Plastic pallets of up to 1500 kg ride on two lifting strips of a warehouse shuttle, and this part is the surface they stand on. Each strip's top is 178 mm wide and 1100 long, with long edges rounded by 8, and has M4 threads 40 either side of its middle line, at 160 and 520 from mid length both ways. The pallet must not slip when the shuttle speeds up or brakes, even with dew on it. If it sags, it bears along one edge only. With the strip lowered, resting pallets pass 13 above its top and may hang 6 lower, so nothing may stand over 7 high. 600 pieces a year.

I want raised bars that grip wet plastic, in a sheet that needs no coating which would wear off. Aluminium 5052 doesn't rust and is soft enough to emboss. A turret punch forms the bars, countersinks the holes and parts the sheet in one setting, with small standard tools instead of a full die.

The sheet is 3 mm thick and the bars stand 1.5 mm up, 4.5 in all of the 7 allowed. There are 108 bars, each 24 x 4 mm on top, at 40 mm pitch. Neighbours lie square to each other at 45° to the strip, so they resist slipping in every direction.

If a sagging pallet bears on the inner row alone, 27 bars share 7.5 kN over 2600 mm², about 3 MPa.

The width of 164 mm covers the strip's flat top. Eight countersunk M4 screws lie midway between the rows of bars, and their heads stay below the surface.

The part in CadQuery (millimetres):

```python
"""Tread plate."""

import cadquery as cq

LENGTH = 1100
TREAD_W, TREAD_LIP, TREAD_T = 164, 6, 3
STUD, STUD_H, STUD_PITCH, STUD_COUNT = (24, 4), 1.5, 40, (4, 27)  # raised bars against slipping
TREAD_SCREWS = [(x, y) for x in (-40, 40) for y in (-520, -160, 160, 520)]
CLEAR = {3: 3.4, 4: 4.5, 5: 5.5, 6: 6.6, 8: 9, 10: 11, 12: 13.5}
SINK = 2.24  # ISO 10642 head, times the thread


def tread_studs():
    """Where the raised bars lie, (x, y, angle): each is square to its neighbours."""
    columns, rows = STUD_COUNT
    return [((i - (columns - 1) / 2) * STUD_PITCH, (j - (rows - 1) / 2) * STUD_PITCH, 45 if (i + j) % 2 else 135) for i in range(columns) for j in range(rows)]


stud = (
    cq.Workplane("XY")
    .rect(STUD[0] + 2 * STUD_H, STUD[1] + 2 * STUD_H)
    .extrude(STUD_H, taper=45)
    .val()
)
studs = (
    cq.Workplane("XY")
    .pushPoints([cq.Location((x, y, 0), (0, 0, 1), angle) for x, y, angle in tread_studs()])
    .eachpoint(lambda loc: stud.moved(loc))
)
plate = (
    cq.Workplane("XY")
    .box(TREAD_W, LENGTH + 2 * TREAD_LIP, TREAD_T, centered=(True, True, False))
    .faces(">Z")
    .workplane(origin=(0, 0, TREAD_T))
    .pushPoints(TREAD_SCREWS)
    .cskHole(CLEAR[4], 4 * SINK, 90)
    .union(studs.translate((0, 0, TREAD_T)))
    .cut(studs)  # embossed from below
)

result = plate
```
